Design the metal body of a vacuum sensor, 20,000 a year. Measure from the back of its cup, positive toward the plug.

Behind the datum it screws 6 mm into a 1/8-27 NPT port, 12 mm deep. Inside lies a ceramic cell: a 20.6 mm disc below a 21 mm disc, 3.49 mm thick together. It must seat on metal and squeeze a 15 x 1.5 mm O-ring by 20 to 30%. A loose ring, 15.2 mm outside and 0.9 mm thick, lies within the O-ring.

On the cell stands a plastic connector flange, 22.3 mm across and 6.26 mm high, with a 1.5 mm rounded shoulder. Its 17 mm shroud passes out. The flange has six notches, 2 mm wide and 0.7 mm deep, three on each of two sides at 4.5 mm pitch. Hold it down permanently after an 800 N press, and stop it turning.

Line pressure runs from full vacuum to 8 bar. Fitters use a spanner. Stay within 30 mm across.

The connector must be held for good, so I roll the cup's own rim over it. That calls for a ductile brass, C260, turned from 24 mm hexagon bar. The rim is 0.7 mm thick and curls in to a 19 mm edge, which clears the shroud. Six stakes pushed down from that edge enter the notches and stop rotation.

A recess 19 mm across and 1.15 mm deep takes the O-ring. The cell lands on the ledge round it, so the squeeze is (1.5 - 1.15)/1.5 = 23%, whatever the press does. At 800 N the ledge bears 16 MPa under the smaller disc. The 21.4 mm bore leaves 0.2 mm round the larger one.

The stem is 10.6 mm long, with a 3 mm port. Hexagon flats run from 0.7 to 7.2 mm, mostly beside the thicker part of the cup's wall, so a spanner bears little on the thin rim. The corners are turned to 26.8 mm, inside the 30 mm allowed.

The model, in build123d:

```python
"""Housing. Cup, hexagon and stem. With open_h the rim stands straight to that height, as it does before it is rolled."""

from build123d import *

NPT_D = 10.29
NPT_TIP_D = 9.95
NPT_TAPER = 1 / 16
BODY_AF, BODY_CORNER_D, HEX_FROM, HEX_TO, HEX_BREAK = 24, 26.8, 0.7, 7.2, 0.4
CUP_D, CUP_H, COLLAR_D = 23.8, 13.3, 23
STEP_D, STEP_L = 16.6, 2
STEM_L = 10.6
STEM_CHAMFER = 0.9
RIM_T, RIM_R, RIM_EDGE_D = 0.7, 2.2, 19  # thickness and edge
STAKE_W, STAKE_L, STAKE_DEPTH, STAKE_PITCH = 2, 1, 0.7, 4.5  # six stakes key the connector
PORT_D, BORE_D, FLOOR_Z = 3, 21.4, 1.7
RECESS_D, RECESS_DEPTH = 19, 1.15  # the cell seats on the brass ledge round it and squeezes the O-ring by 23%
RIM_BORE_D, RIM_BORE_Z, BORE_LEAD = CUP_D - 2 * RIM_T, 6, 1
STEM_TIP_Z = -STEP_L - STEM_L
CELL_Z = FLOOR_Z + RECESS_DEPTH
CURL_R = RIM_R - RIM_T
STEM_SIDE = [(NPT_D / 2 - STEM_CHAMFER, STEM_TIP_Z), ((NPT_TIP_D + STEM_CHAMFER * NPT_TAPER) / 2, STEM_TIP_Z + STEM_CHAMFER),
             (NPT_D / 2, STEM_TIP_Z + (NPT_D - NPT_TIP_D) / NPT_TAPER), (NPT_D / 2, -STEP_L),
             (STEP_D / 2, -STEP_L), (STEP_D / 2, 0), (COLLAR_D / 2, 0), (COLLAR_D / 2, HEX_FROM), (CUP_D / 2, HEX_FROM),
             (BODY_CORNER_D / 2, HEX_FROM + HEX_BREAK)]
CUP_SIDE = [(BODY_CORNER_D / 2, HEX_TO - HEX_BREAK), (CUP_D / 2, HEX_TO)]
CUP_BORE = [(RECESS_D / 2, FLOOR_Z), (RECESS_D / 2, CELL_Z), (BORE_D / 2, CELL_Z), (BORE_D / 2, RIM_BORE_Z - BORE_LEAD), (RIM_BORE_D / 2, RIM_BORE_Z)]


def top_outer_corner(sketch):
    return sketch.vertices().group_by(Axis.Y)[-1].sort_by(Axis.X)[-1]


def stakes(*section):
    """Six short lengths of a ring of that section, three on the +y side and three on the -y side."""
    with BuildPart() as lengths:
        with BuildSketch(Plane.XZ):
            Polygon(*section, align=None)
        revolve()
        with GridLocations(STAKE_PITCH, 0, 3, 1):
            Box(STAKE_W, CUP_D, 3 * CUP_H, mode=Mode.INTERSECT)
    return lengths.part


open_h = None

top, ceiling = (open_h, open_h) if open_h else (CUP_H, CUP_H - RIM_T)
with BuildPart() as housing:
    with BuildSketch(Plane.XZ) as outside:
        Polygon((0, STEM_TIP_Z), *STEM_SIDE, *CUP_SIDE, (CUP_D / 2, top), (0, top), align=None)
        if not open_h:
            fillet(top_outer_corner(outside), RIM_R)
    revolve()
    with BuildSketch():
        RegularPolygon(BODY_AF / 2, 6, major_radius=False)
    extrude(amount=top, both=True, mode=Mode.INTERSECT)
    # Cup, with the O-ring's recess and the cell's ledge
    with BuildSketch(Plane.XZ) as inside:
        Polygon((0, FLOOR_Z), *CUP_BORE, (RIM_BORE_D / 2, ceiling), (0, ceiling), align=None)
        if not open_h:
            fillet(top_outer_corner(inside), CURL_R)
    revolve(mode=Mode.SUBTRACT)
    with Locations((0, 0, top)):
        CounterBoreHole(PORT_D / 2, RIM_EDGE_D / 2, RIM_R)
    # The rim's edge is staked down into the flange's notches
    if not open_h:
        edge, root = RIM_EDGE_D / 2, RIM_EDGE_D / 2 + STAKE_L
        add(stakes((edge, ceiling - STAKE_DEPTH), (root, ceiling - STAKE_DEPTH / 2), (root, ceiling), (edge, ceiling)))
        add(stakes((edge, top - STAKE_DEPTH), (root, top), (edge, top)), mode=Mode.SUBTRACT)

result = housing.part
```
